An air motor's piston, 29.8 mm with a seal ring for a 30 mm bore, runs in this replaceable cylinder. Heights in mm are from the shaft's axis. The housing's bore is 34 from 45 down to 38, then 33 until it opens into a crankcase of 25 radius. A cap with a 32.5 recess, 4.5 deep, holds the cylinder down.

The piston is 26.5 long, and its foot travels between 5.5 and 22.5 under 6.9 bar, with up to 165 N of side load. It rides on a roller, 28 x 8, which orbits with 8.5 throw in the cylinder's mid-plane. In front of the roller, a 14 mm crank pin sweeps a radius of 15.5, a crank disc of 16.25 radius comes within 15.7 of that plane, and a fixed 3 mm peg at height 21 comes within 15.4. The cylinder must fit only one way round and come out by hand tools. Yearly need: 1,800.

Guidance decides the shape. At the bottom of the stroke the piston's top is at 32, so a cylinder that ended above the roller, at 23, would hold only about 8 mm of it. This one reaches down to 12 and holds 18.5 mm.

The roller then has to pass through the wall. Two notches 9.5 mm wide give it 0.75 mm a side. They end at 18, since the roller rises to about 17 there. A scallop of 17 mm radius in front clears the crank disc and pin, and a 3.2 mm keyway slides over the peg, so the cylinder goes home one way only.

It is turned from 304 stainless tube, which doesn't rust in service, and honed to 30 mm. The wall under the O-ring groove, 0.8 mm thick, sees only about 13 MPa from the air. A head rests on the housing's step, with an O-ring groove in its side. Above it a 3 mm collar centres the cap and gives a grip for pulling.

The model, in build123d:

```python
"""Liner: z runs outward along the cylinder, with 0 on top of the head, 44.9 from the shaft's axis; the front is toward -y."""

from build123d import *

SMALL_BREAK = 0.2
BREAK = 0.3
CHAMFER = 0.5
SEAT_R = 45
BARREL_D = 33
HEAD_D = 34
HEAD_DEPTH = 7
WAY_R = 21
KEY_D = 3
BORE = 30
LINER_PLAY, LINER_SUNK = 0.04, 0.1
LINER_AXIS_Z = LINER_SUNK - SEAT_R  # where the shaft's axis lies
LINER_END_Z = LINER_AXIS_Z + 12
HEAD_L = HEAD_DEPTH - LINER_SUNK
COLLAR_D, COLLAR_L, COLLAR_PLAY = 32.5, 3, 0.15  # it centres the cap, and is the grip that pulls the liner out
LINER_GROOVE_D, LINER_GROOVE_W, LINER_GROOVE_Z = 31.6, 2, -4.5
LINER_LEAD_L, LINER_LEAD, LINER_BELL_L, LINER_BELL = 1.5, 0.5, 1, 0.2
NOTCH_W, NOTCH_Z, NOTCH_R = 9.5, LINER_AXIS_Z + 18, 1  # the roller's way
SCALLOP_R = 17  # the way of crank disc and crank pin
KEYWAY_W, KEYWAY_Z = KEY_D + 0.2, LINER_AXIS_Z + WAY_R + 0.3
LINER_OUTSIDE = [
    (COLLAR_D - COLLAR_PLAY, COLLAR_L, BREAK), (COLLAR_D - COLLAR_PLAY, 0), (HEAD_D - LINER_PLAY, 0, SMALL_BREAK), (HEAD_D - LINER_PLAY, -HEAD_L),
    (BARREL_D - LINER_PLAY, -HEAD_L), (BARREL_D - LINER_PLAY, LINER_END_Z, CHAMFER)]
LINER_INSIDE = [
    (BORE + 2 * LINER_BELL, LINER_END_Z), (BORE, LINER_END_Z + LINER_BELL_L), (BORE, COLLAR_L - LINER_LEAD_L), (BORE + 2 * LINER_LEAD, COLLAR_L)]


def half_section(outline):
    """The sketch of a turned outline, to revolve about z."""
    with BuildSketch(Plane.XZ) as sketch:
        Polygon(*[(d / 2, z) for d, z, *_ in outline], align=None)
        for d, z, *edge in outline:
            if edge:
                corner = sketch.vertices().sort_by_distance((d / 2, z))[0]
                chamfer(corner, edge[0]) if edge[0] > 0 else fillet(corner, -edge[0])
    return sketch.sketch


def ring(inside, outside, z, width, root_r=0):
    """The outline of a plain ring, or of a groove with radii at its root."""
    root = (-root_r,) if root_r else ()
    return [(inside, z, *root), (outside, z), (outside, z + width), (inside, z + width, *root)]


with BuildPart() as liner:
    revolve(half_section(LINER_OUTSIDE + LINER_INSIDE), Axis.Z)
    revolve(half_section(ring(LINER_GROOVE_D, HEAD_D, LINER_GROOVE_Z, LINER_GROOVE_W)), Axis.Z, mode=Mode.SUBTRACT)
    # The roller passes through two notches, and the wall on each side of them goes on guiding the skirt
    with BuildSketch(Plane.YZ), Locations((0, NOTCH_Z - NOTCH_W)):
        RectangleRounded(NOTCH_W, 2 * NOTCH_W, NOTCH_R)
    extrude(amount=HEAD_D, both=True, mode=Mode.SUBTRACT)
    # The front wall clears the crank, and its keyway slides over the fixed peg
    with BuildSketch(Plane.XZ):
        with Locations((0, LINER_AXIS_Z)):
            Circle(SCALLOP_R)
        SlotCenterPoint((0, LINER_END_Z), (0, KEYWAY_Z), KEYWAY_W)
    extrude(amount=HEAD_D, mode=Mode.SUBTRACT)

result = liner.part
```
